At the tip of a robot's arm a short shaft tilts the cutting tool. Design the gear on that shaft, the last in a row.

- It is driven by a gear with 20 teeth, module 1.5, 20°, without profile shift, 12 wide, 33 mm away.
- The shaft ends in a square, 13.94 across flats and 18 over its rounded corners.
- The case is 12.5 deep between floor and cover, and its round end has a radius of 20 about the shaft.
- 30 N m, peak 40, both ways, at 3 rpm. Play lets the tool chatter, so keep it small.
- It must slide on by hand at assembly.
- Runs in oil.
- Yearly need: 40.

The centre distance settles the teeth: 2 x 33 / 1.5 - 20 = 24. Over the tips that is 39 mm, which leaves 0.5 mm to the end of the case.

At the peak the teeth carry 40 / 0.018 = 2,220 N. I use nearly the whole depth of the case, 12 mm, so the load is 185 N per mm. That calls for hard teeth: the gear is turned and hobbed from 16MnCr5, then case-hardened. The teeth are thinned by only 0.05 mm for backlash, because the tool would chatter through it.

A 13.96 mm square hole fits the shaft with 0.02 mm of play. It slides on by hand and needs no key. The gear can turn 0.2° on the shaft, which is 0.06 mm at the pitch circle, little more than the teeth are thinned by. In a plain 14 mm hole it could turn 0.6°. That is 0.19 mm at the pitch circle, nearly four times what the teeth are thinned by, and the tool would chatter through it too. The hole is broached to 13.8 before hardening and wire-eroded to size after it. Its corners reach 9.9 mm from the centre and the tooth roots lie at 16.1, so 6.2 mm of steel remains at the thinnest place. Floor and cover keep the gear in place sideways.

The model, in build123d:

```python
"""Holder gear."""

import math
from build123d import *

SQUARE = 13.96  # 0.02 over the shaft's flats: it slides on by hand and hardly turns
SPUR_M = 1.5
SPUR_TEETH = (24, 20, 24, 24, 24, 12)
SPUR_SHIFTS = (0, 0, 0, 0, 0, 0.3)
SPUR_W = 12
SPUR_PLAY = 0.05
Z = Vector(0, 0, 1)
ON_BASE = (Align.CENTER, Align.CENTER, Align.MIN)


def square_hole(length):
    Box(SQUARE, SQUARE, length, align=ON_BASE, mode=Mode.SUBTRACT)


def flank(module, teeth, shift, backlash, steps=5):
    """Radius and half angle of a 20 degree involute tooth, from its foot to its tip."""
    pitch, angle = module * teeth / 2, math.radians(20)
    base, root, tip = pitch * math.cos(angle), pitch - (1.25 - shift) * module, pitch + (1 + shift) * module
    half = (module * (math.pi / 2 + 2 * shift * math.tan(angle)) - backlash) / (2 * pitch) + math.tan(angle) - angle
    foot = max(base, root)
    radii = [foot + (tip - foot) * (k / (steps - 1)) ** 1.5 for k in range(steps)]
    return root, [(r, math.degrees(half - math.tan(math.acos(base / r)) + math.acos(base / r))) for r in radii]


def polar(radius, angle):
    return Vector(radius, 0).rotate(Axis.Z, angle)


def backlash_of(module):
    return round(0.04 + 0.05 * module, 2)


def gear_face(module, teeth, shift=0, backlash=None):
    """An involute gear's outline, with a tooth on +x."""
    root, side = flank(module, teeth, shift, backlash or backlash_of(module))
    edges, step = [], 360 / teeth
    for k in range(teeth):
        rise = [polar(r, k * step - a) for r, a in side]
        fall = [polar(r, k * step + a) for r, a in reversed(side)]
        feet = [polar(root, k * step + a) for a in (-side[0][1], side[0][1], step - side[0][1])]
        edges += [Edge.make_spline(rise), Edge.make_three_point_arc(rise[-1], polar(side[-1][0], k * step), fall[0]), Edge.make_spline(fall), Edge.make_line(*feet[1:])]
        if side[0][0] > root:
            edges += [Edge.make_line(feet[0], rise[0]), Edge.make_line(fall[-1], feet[1])]
    return Face(Wire(edges))


def spur_teeth(k, z=0):
    extrude(gear_face(SPUR_M, SPUR_TEETH[k], SPUR_SHIFTS[k], SPUR_PLAY).moved(Pos(0, 0, z)), SPUR_W, dir=Z)


with BuildPart() as gear:
    spur_teeth(0)
    square_hole(SPUR_W)

result = gear.part
```
